- Supports a robot's upper arm on the undriven side of the shoulder's lift axis, and ends the lift's travel before covers collide.
- Datum: lift axis, z up along the arm.
- Bearing 625 (5 x 16 x 5 mm) on the axis. Its inner ring is screwed to the shoulder's hub, whose face lies 0.6 mm inside the plate.
- The hub has an arc-shaped groove, 6.6 mm wide and 5 deep, at 20 mm radius. Something on the plate must run in it, in line with the arm.
- The arm offers a flat face from z = -55 down, with holes for four 3.5 mm tapping screws at x ±14, z -63 and -82.
- An outer cap needs two M4 threads at x = 0, z -46 and -74.
- Free under the cap: 23 mm round the axis, 23 mm each side to z = -90.
- An overrun brings 16.2 N m against the stop.
- Quantity: 100 a year.

The bearing's width settles the thickness: 5 mm plate holds a 625 over its full 5 mm. I laser-cut it from 6061-T6. A laser edge is too rough for a press fit, so the 15.99 mm bearing seat and the 5.99 mm pin seat are drilled out and reamed in a jig.

The stop is a 6 x 10 mm steel pin, pressed in 20 mm below the axis. It stands 5 mm proud, so 4.4 mm of it enters the groove, clear of the floor. At stall it bears 16,200 / 20 = 810 N, on average 27 MPa on the plate. The push comes about 2.8 mm off the plate's face, and the tilt brings the edge of the pin's seat to 810 x (6 x 2.8 + 4 x 5) / (6 x 5 x 5) = 199 MPa, below the 276 MPa at which 6061-T6 yields. Between pin and bearing 9 mm of metal remain.

The bearing answers the pin's 810 N, so that torque reaches the arm as a pure twist on the four screws. They sit 16.9 mm from their common centre, and each bears 16,200 / (4 x 16.9) = 240 N. To hold that by friction, at 0.2, each would need 1,200 N of preload, which a 3.5 mm tapping screw does not keep in the arm's nylon. On screws alone, the plate would slip by 0.25 mm in its 4 mm screw holes, which is 1 mm at the bearing. So two 5 x 16 mm steel dowels at x ±14, z -72.5 take the twist, in 4.97 mm holes reamed through plate and arm when these are screwed together. For the reaming, a bar stepped from 8 to 5 mm, through the driven side's plate and this bearing, keeps the two in line. The plate then comes off again, and the dowels are driven in at the shoulder, once the stop pin is in its groove. The arm still lacks the 10 mm bosses, 12 mm deep, that they need behind them, and I ask its designer for these. Each dowel then bears 16,200 / 28 = 580 N, about 11 MPa on the nylon. The plate's outline, 40 mm wide at the top and 44 at the foot, stays within the cap.

CAD program (build123d, mm):

```python
"""Pivot plate."""

import math
from typing import NamedTuple
from build123d import *

METAL_PRESS = 0.01
LIFT_STOP = (6, 10)
LIFT_STOP_R = 20
YOKE_DOWELS, YOKE_DOWEL_HOLE = [(-14, -72.5), (14, -72.5)], 4.97  # 5 x 16 dowels carry the stop's torque; their holes are reamed through plate and arm when these are screwed together
YOKE_Y, YOKE_T = 33, 5
EGG_RING_Z = -60
LID_PEGS = (14, -14)
PIVOT_BEARING = (5, 16, 5)


def both(*spots):
    """Each spot and its mirror image."""
    return [(s * u, v) for u, v in spots for s in (1, -1)]


HEADS = {"ISO4762": lambda d: ({2.5: 4.5, 3: 5.5, 4: 7, 5: 8.5, 6: 10}[d], d), "ISO7380": lambda d: (1.9 * d, 0.55 * d), "TAPPING": lambda d: (1.9 * d, 0.83 * d)}
SPRING_WASHERS, WASHER_PLAY = {3: (3.2, 7, 0.6), 4: (4.3, 9, 1)}, 0.6  # DIN 6796: bore, outside, thickness. They keep the preload of short screws, and of those that clamp nylon to metal
CLEARANCE = {2.2: 2.6, 2.5: 2.9, 2.9: 3.4, 3: 3.4, 3.5: 4, 4: 4.5, 5: 5.5, 6: 6.6}


class Screws(NamedTuple):
    """A set of like screws, driven along way; their heads, or the spring washers under them, bear at seat on that axis."""

    standard: str
    d: float
    length: float
    way: str
    seat: float
    spots: list
    washer: bool = False

    @property
    def name(self):
        return {"ISO4762": "Cap screw M", "ISO7380": "Button screw M", "TAPPING": "Tapping screw "}[self.standard] + f"{self.d:g}x{self.length:g}"

    def along(self, depth):
        return self.seat + (depth if self.way[0] == "+" else -depth)


YOKE_SCREWS = Screws("TAPPING", 3.5, 13, "+y", -YOKE_Y - YOKE_T, both((14, -63), (14, -82)))
EGG_SCREWS = Screws("ISO4762", 4, 12, "+y", -YOKE_Y - 12.6, [(0, EGG_RING_Z + z) for z in LID_PEGS])
ADD = Mode.ADD
CUT = Mode.SUBTRACT
AXES = dict(x=Vector(1, 0, 0), y=Vector(0, 1, 0), z=Vector(0, 0, 1))


def across(axis, at):
    """The sketch plane across an axis. Its coordinates are y, z for x; x, z for y; x, y for z."""
    return dict(x=Plane.YZ.offset(at), y=Plane.XZ.offset(-at), z=Plane.XY.offset(at))[axis]


def lever(r, corners, corner_r=0):
    """A round end about the origin, joined by its tangents to the first and the last corner, which run anticlockwise."""
    def touch(p, way):
        a = math.atan2(p[1], p[0]) + way * math.acos(r / math.hypot(*p))
        return r * math.cos(a), r * math.sin(a)

    first, last = touch(corners[0], -1), touch(corners[-1], 1)
    with BuildSketch() as sketch:
        with BuildLine():
            Polyline(first, *corners, last)
            TangentArc(last, first, tangent=Vector(*last) - Vector(*corners[-1]))
        make_face()
        if corner_r:
            fillet([v for v in sketch.vertices() if math.hypot(v.X, v.Y) > r + 1], corner_r)
    return sketch.face()


def prism(face, axis, a, b):
    return Solid.extrude(across(axis, a) * face, AXES[axis] * (b - a))


def slab(face, axis, a, b, mode=ADD):
    add(prism(face, axis, a, b), mode=mode)


def cylinders(d, axis, a, b, spots):
    return [Solid.make_cylinder(d / 2, abs(b - a), Plane(across(axis, min(a, b)).from_local_coords(tuple(p)), z_dir=AXES[axis])) for p in spots]


def rod(d, axis, a, b, spots=((0, 0),), mode=ADD):
    add(cylinders(d, axis, a, b, spots), mode=mode)


def hole(d, axis, a, b, spots=((0, 0),)):
    rod(d, axis, a, b, spots, CUT)


def head_room(screws):
    """The diameter of a counterbore for a screw's head or its washer."""
    return SPRING_WASHERS[screws.d][1] + WASHER_PLAY if screws.washer else round(HEADS[screws.standard](screws.d)[0] + 0.9)


def clear(screws, through, sink=0):
    """Clearance holes, and counterbores that reach sink behind the heads."""
    hole(CLEARANCE[screws.d], screws.way[1], screws.seat, screws.along(through), screws.spots)
    if sink:
        hole(head_room(screws), screws.way[1], screws.seat, screws.along(-sink), screws.spots)


def tapped(screws, start, end):
    hole(screws.d, screws.way[1], screws.along(start), screws.along(end), screws.spots)


def yoke_plate():
    slab(lever(20, [(-22, -89), (22, -89)], 6), "y", -YOKE_Y - YOKE_T, -YOKE_Y)
    clear(YOKE_SCREWS, YOKE_T)
    tapped(EGG_SCREWS, 0, 13)


with BuildPart() as part:
    yoke_plate()
    hole(PIVOT_BEARING[1] - METAL_PRESS, "y", -YOKE_Y - YOKE_T, -YOKE_Y)
    hole(LIFT_STOP[0] - METAL_PRESS, "y", -YOKE_Y - YOKE_T, -YOKE_Y, [(0, -LIFT_STOP_R)])
    hole(YOKE_DOWEL_HOLE, "y", -YOKE_Y - YOKE_T, -YOKE_Y, YOKE_DOWELS)

result = part.part
```
